Needed: the piece that turns a gripper piston's straight pull into the swing of two jaws. Origin: centre line, at roller height with the jaws shut; z along the rod, mm.

- Rollers of 8 mm on cranks of radius 15. With the jaws shut, the pivots lie at x ±28, z -15.
- Jaws: from 3° past parallel (shut) to 90° open, within 34 mm of stroke.
- Pull: 713 N at 6 bar, 960 N at 8 bar. At 6 bar each jaw must get 27.5 Nm from 7° open to shut.
- If one jaw meets the work first, it takes the whole pull, and up to 5.2 kN acts sideways. Two hardened channels, 8 wide, with floors at y ±18.8, can take it.
- The crank eyes leave a gap of 10.8 between them.
- Rod: 10 mm, from above, with an M5 thread in its end.
- Greased; 600 a year.

High force is needed only over the last 10°, so each track has two parts. A straight wedge leans 10.4° from the stroke. Near parallel it gives 15 / tan 10.4° = 82 mm of travel per radian, or about 29 Nm per jaw before friction. A bend of 7.8 mm radius then swings the jaw to 90°, and the whole stroke is 33.6 mm.

The plate is 10.2 mm thick, which leaves 0.3 mm to each crank eye. One jaw alone at 8 bar puts 5.3 kN on its wedge, at about 2,190 MPa, so the link is O1 tool steel, hardened through.

Tracks and outline are milled first. After hardening only the wedges and tongues are ground. The bends keep 0.2 mm of play, since they only move idle jaws.

A tongue on each face, 7.96 mm wide, takes the side load into the channels. The rod stands in a shallow round seat, and its M5 screw comes from below.

The model, in CadQuery:

```python
"""Slotted link."""

from math import acos, cos, degrees, radians, sin
import cadquery as cq

BREAK = 0.3  # the tongues are this much less high than the waist
LEAD_IN = 0.5
RUN_PLAY = 0.04
PIVOT_X = 28
ROOM_L = 82
GUIDE_SLOT = 8
GUIDE_FLOOR = 18.8
LINK_T, LINK_RIM, LINK_ARCH, LINK_R = 10.2, 2.8, 11, 3.2
LINK_LOW, LINK_HIGH = -4.3, 11.3  # the link's waist
TONGUE_L, TONGUE_R, TONGUE_ROOT = 2 * GUIDE_FLOOR - 0.4, 0.8, 1  # a tongue on each face takes side load and tilt into the guide blocks
ROD_SEAT_D, ROD_SEAT_Z, ROD_SCREW_ROOM, ROD_SCREW_Z = 10.1, 9.5, 9, 3.8
CRANK_R = 15  # upright with the jaws parallel
ROLLER_D = 8
WEDGE, TRACK_BEND, TRACK_RUN_OUT = 10.4, 7.8, 0.3
TRACK_PLAY = 0.03  # at the shut end of the ground wedge, whose outer flank opens out to meet the bend without a step
BEND_PLAY = 0.2
OVERCLOSE, STEADY, OPENING = 3, 7, 90  # jaw angles: past parallel, end of the wedge, fully open


def crank_pin(jaw):
    """The right roller at this jaw angle: x from the centre line, z from the pivots."""
    return PIVOT_X - CRANK_R * sin(radians(jaw)), CRANK_R * cos(radians(jaw))


def heading(angle):
    return cq.Vector(cos(radians(angle)), sin(radians(angle)))


WEDGE_WAY, WEDGE_NORMAL = heading(WEDGE + 90), heading(WEDGE)
WEDGE_FOOT = cq.Vector(crank_pin(-OVERCLOSE)[0], 0)
WEDGE_HEAD = WEDGE_FOOT + WEDGE_WAY * ((crank_pin(STEADY)[0] - WEDGE_FOOT.x) / WEDGE_WAY.x)
BEND_CENTRE = WEDGE_HEAD - WEDGE_NORMAL * TRACK_BEND
BEND_END = degrees(acos((crank_pin(OPENING)[0] - BEND_CENTRE.x) / TRACK_BEND) + TRACK_RUN_OUT / TRACK_BEND)
BEND_MID = (WEDGE + BEND_END) / 2
TRACK_START, TRACK_END = WEDGE_FOOT - WEDGE_WAY * TRACK_RUN_OUT, BEND_CENTRE + heading(BEND_END) * TRACK_BEND
CLOSING_FLANK = [end - WEDGE_NORMAL * (ROLLER_D / 2) for end in (WEDGE_HEAD, TRACK_START)]
OPENING_FLANK = [end + WEDGE_NORMAL * (ROLLER_D / 2 + play) for end, play in ((WEDGE_HEAD, BEND_PLAY), (TRACK_START, TRACK_PLAY))]
TONGUE_W = GUIDE_SLOT - RUN_PLAY


def on_bend(radius, angle):
    """A point at this radius and angle about the centre of the bend."""
    return BEND_CENTRE + heading(angle) * radius


def link_outline():
    rim = ROLLER_D / 2 + LINK_RIM
    sole, horn = TRACK_START - cq.Vector(0, rim), TRACK_END - cq.Vector(rim, 0)
    arch, toe, notch = (LINK_ARCH, LINK_LOW), (LINK_ARCH + LINK_LOW - sole.y, sole.y), (horn.x, LINK_HIGH)
    shin = WEDGE_HEAD + WEDGE_NORMAL * rim
    near = [cq.selectors.NearestToPointSelector((x, 0, z)) for x, z in (arch, toe, notch)]
    return (
        cq.Workplane("XZ", origin=(0, TONGUE_L, 0))
        .moveTo(horn.x, horn.y)
        .lineTo(*notch)
        .lineTo(0, LINK_HIGH)
        .lineTo(0, LINK_LOW)
        .lineTo(*arch)
        .lineTo(*toe)
        .lineTo(sole.x, sole.y)
        .tangentArcPoint(TRACK_START + WEDGE_NORMAL * rim, relative=False)
        .lineTo(shin.x, shin.y)
        .threePointArc(on_bend(TRACK_BEND + rim, BEND_MID), on_bend(TRACK_BEND + rim, BEND_END))
        .tangentArcPoint(horn, relative=False)
        .close()
        .extrude(2 * TONGUE_L)
        .edges(near[0] + near[1] + near[2])
        .fillet(LINK_R)
        .mirror("YZ", union=True)
    )


def link_tracks():
    """Each track: a wedge that grips, and a bend for the fast swing. The inner flank closes the jaw, the outer one opens it."""
    knee, brow = TRACK_BEND - ROLLER_D / 2, TRACK_BEND + ROLLER_D / 2 + BEND_PLAY
    return (
        cq.Workplane("XZ", origin=(0, LINK_T, 0))
        .moveTo(CLOSING_FLANK[0].x, CLOSING_FLANK[0].y)
        .lineTo(CLOSING_FLANK[1].x, CLOSING_FLANK[1].y)
        .tangentArcPoint(OPENING_FLANK[1], relative=False)
        .lineTo(OPENING_FLANK[0].x, OPENING_FLANK[0].y)
        .threePointArc(on_bend(brow, BEND_MID), on_bend(brow, BEND_END))
        .tangentArcPoint(on_bend(knee, BEND_END), relative=False)
        .threePointArc(on_bend(knee, BEND_MID), CLOSING_FLANK[0])
        .close()
        .extrude(2 * LINK_T)
        .mirror("YZ", union=True)
    )


def link_tongue(width=TONGUE_W):
    return (
        cq.Workplane("XY", origin=(0, 0, (LINK_HIGH + LINK_LOW) / 2))
        .box(width, TONGUE_L, LINK_HIGH - LINK_LOW - BREAK)
        .edges("|Y")
        .fillet(TONGUE_R)
    )


tongue_roots = cq.selectors.BoxSelector((-TONGUE_W, -LINK_T, -ROOM_L / 4), (TONGUE_W, LINK_T, ROOM_L / 4))

link = (
    cq.Workplane("XY")
    .box(ROOM_L, LINK_T, ROOM_L)
    .union(link_tongue())
    .edges(tongue_roots)
    .fillet(TONGUE_ROOT)
    .faces("<Y or >Y")
    .edges()
    .chamfer(LEAD_IN)
    .intersect(link_outline())
    .cut(link_tracks())
    .copyWorkplane(cq.Workplane("XY", origin=(0, 0, LINK_HIGH + LINK_R)))
    .pushPoints([(0, 0)])
    .hole(ROD_SEAT_D, LINK_HIGH + LINK_R - ROD_SEAT_Z)
    .copyWorkplane(cq.Workplane(cq.Plane((0, 0, LINK_LOW), (1, 0, 0), (0, 0, -1))))
    .pushPoints([(0, 0)])
    .cboreHole(5.5, ROD_SCREW_ROOM, ROD_SCREW_Z - LINK_LOW)
)

result = link
```
